Beside the lid of a benchtop centrifuge, a strip of the flat steel deck must be covered so that the machine's top forms one surface that sheds spills and can be wiped with 70% ethanol. From the middle of the machine's front edge, the strip lies between the side wall at x -311 and the moving lid at x -132.5, and from y 117 to 575; the top must continue the lid's, 8 mm above the deck at the front, curving up to 39 mm at y 255 and level from there. The deck has 4.8 mm holes for M4 screws from below at x -299.5 and -144.5, y 190 and 490, and 800 covers are needed a year.

This is a large, thick shape that carries almost nothing. At 800 a year a steel injection mould would not pay for itself, so I cast it in polyurethane and paint it.

The body is 175 mm wide. That leaves 1.5 mm to the side wall and 2 mm to the lid, which must swing past without rubbing. No screw shows on top: four brass inserts are cast into the underside, in 5 mm holes 8 mm deep, and the deck's wide holes take up the scatter of a casting.

A solid block would waste resin. A pocket of 135 x 370 mm, 26 mm deep, saves about 1.3 litres. It leaves side walls 20 mm wide, with the inserts 10 mm in from the outside, and a roof 13 mm thick over the level part. The front stays solid, because the crown comes down too low there for a pocket.

The pocket's walls have 3 degrees of draft and 15 mm corners, so that the casting lifts off its core.

The part in CadQuery (millimetres):

```python
"""Cover."""

import cadquery as cq

WIDTH, DEPTH, HEIGHT = 630, 575, 355
PLATE = 4
WALL_X = WIDTH / 2 - PLATE
CREASE_Z = 207
DECK_Z = 316
CROWN_FROM, CROWN_TO = 117, 255
CX = 88
LID_W = 441
COVER_X = (-WALL_X + 1.5, CX - LID_W / 2 - 2)
COVER_SCREWS = [(x, y) for x in (COVER_X[0] + 10, COVER_X[1] - 10) for y in (190, 490)]


def crowned(x, z):
    """A slab with the housing's crown, from height z up."""
    nose = (CROWN_FROM, CREASE_Z + CROWN_FROM)
    return (
        cq.Workplane("YZ", origin=(x[0], 0, 0))
        .moveTo(CROWN_FROM, z)
        .lineTo(DEPTH, z)
        .lineTo(DEPTH, HEIGHT)
        .lineTo(CROWN_TO, HEIGHT)
        .tangentArcPoint(nose, relative=False)
        .close()
        .extrude(x[1] - x[0])
        .faces("<X or >X")
        .edges("not(<Z or |Z)")
        .fillet(1.5)
    )


pocket = (
    cq.Workplane("XY", origin=(sum(COVER_X) / 2, 375, DECK_Z))
    .placeSketch(cq.Sketch().rect(COVER_X[1] - COVER_X[0] - 40, 370).vertices().fillet(15))
    .extrude(26, taper=3)
)
screws = cq.Workplane("XY", origin=(0, 0, DECK_Z)).pushPoints(COVER_SCREWS).circle(5 / 2).extrude(8)

cover = crowned(COVER_X, DECK_Z).cut(pocket).cut(screws)

result = cover
```
